On a tracked underwater crawler, this plate holds a hydraulic wheel motor, with the drive sprocket on its shaft, to the end of a track beam. Take the sprocket's axis as datum. The motor has a 100 mm pilot and four M12 screws on a 92 mm square, and comes from the inboard side. The beam's flat inboard face ends 144 mm ahead of the axis and reaches from 3 mm below it to 77 mm above. A horizontal gusset from the chassis meets the plate's inboard face 10 mm above the axis; the gusset's edge runs from 74 to 214 mm ahead. The track pulls forward with up to 17 kN, its tension and the drive together, 45 mm outboard of the beam's face, and the motor's torque peaks at 540 N m. The track's inside runs round the axis at 104 mm radius. It works in silty fresh water; 120 are needed a year.

The pull acts outside the plate, so bending governs. With a 15 mm plate the lever to its middle is 52.5 mm, and 17 kN gives 890 N m. Where the plate leaves the beam it is about 97 mm tall, so the bending stress is 890,000 / (97 × 15² / 6) = 245 MPa even without the gusset's help. That calls for S355.

The outline is an 80 mm radius round the motor, 24 mm inside the track, with straight flanks to a foot that laps the beam by 60 mm. The foot's end is 68 mm tall, 6 mm short of the beam's edge at top and bottom, which leaves a ledge for the weld. The top ledge narrows to 3 mm at the beam's end. At the bottom the flank drops past the beam's edge: over the last 40 mm or so of the lap the plate hangs below the beam, by up to 21 mm, and there the weld runs along the beam's underside, against the plate's outboard face.

The profile is laser-cut. The 100 mm register is then milled, because it centres the motor, and the four M12 threads are tapped right through. The 15 mm thickness gives them more than one diameter of engagement, so no nuts are needed inside the track.

CAD program (CadQuery, mm):

```python
"""Motor plate."""

import math
import cadquery as cq

TRACK_PITCH, TRACK_LINKS, SPROCKET_TEETH = 44, 68, 16
AXLE_Z = 143
WHEELBASE = (TRACK_LINKS - SPROCKET_TEETH) * TRACK_PITCH / 2
IDLER_Y = -430
SPROCKET_Y = IDLER_Y + WHEELBASE
BEAM_Z = 140
BEAM_TOP = 220
BEAM_REAR = 570
MOTOR_PLATE_T, MOTOR_PLATE_R, MOTOR_PLATE_LAP = 15, 80, 60
WHEEL_MOTOR = {"pilot": 100, "square": 92, "flange": 14, "shaft": 32, "body": 100, "long": 195, "ports": 165}


def polar(radius, angle):
    return cq.Vector(radius * math.cos(math.radians(angle)), radius * math.sin(math.radians(angle)))


def tangent(point, centre, radius, hand):
    """Where a line from point touches a circle."""
    way = cq.Vector(*point) - cq.Vector(*centre)
    angle = math.degrees(math.atan2(way.y, way.x) + hand * math.acos(radius / way.Length))
    touch = cq.Vector(*centre) + polar(radius, angle)
    return touch.x, touch.y


def lug(centre, radius, *foot):
    """An ear: a round nose, and straight flanks to a foot whose corners run anticlockwise."""
    first = tangent(foot[0], centre, radius, -1)
    last = tangent(foot[-1], centre, radius, 1)
    shape = (
        cq.Workplane("XY")
        .moveTo(*last)
        .threePointArc((centre[0] + radius, centre[1]), first)
    )
    for point in foot:
        shape = shape.lineTo(*point)
    return shape.close()


start = BEAM_REAR - MOTOR_PLATE_LAP - SPROCKET_Y
plate = (
    lug((0, 0), MOTOR_PLATE_R, (start, BEAM_TOP - AXLE_Z - 6), (start, BEAM_Z - AXLE_Z + 6))
    .extrude(MOTOR_PLATE_T / 2, both=True)
    .faces(">Z")
    .workplane(origin=(0, 0, 0))
    .hole(WHEEL_MOTOR["pilot"])
    .faces(">Z")
    .workplane(origin=(0, 0, 0))
    .rarray(WHEEL_MOTOR["square"], WHEEL_MOTOR["square"], 2, 2)
    .hole(12)  # M12
)

result = plate
```
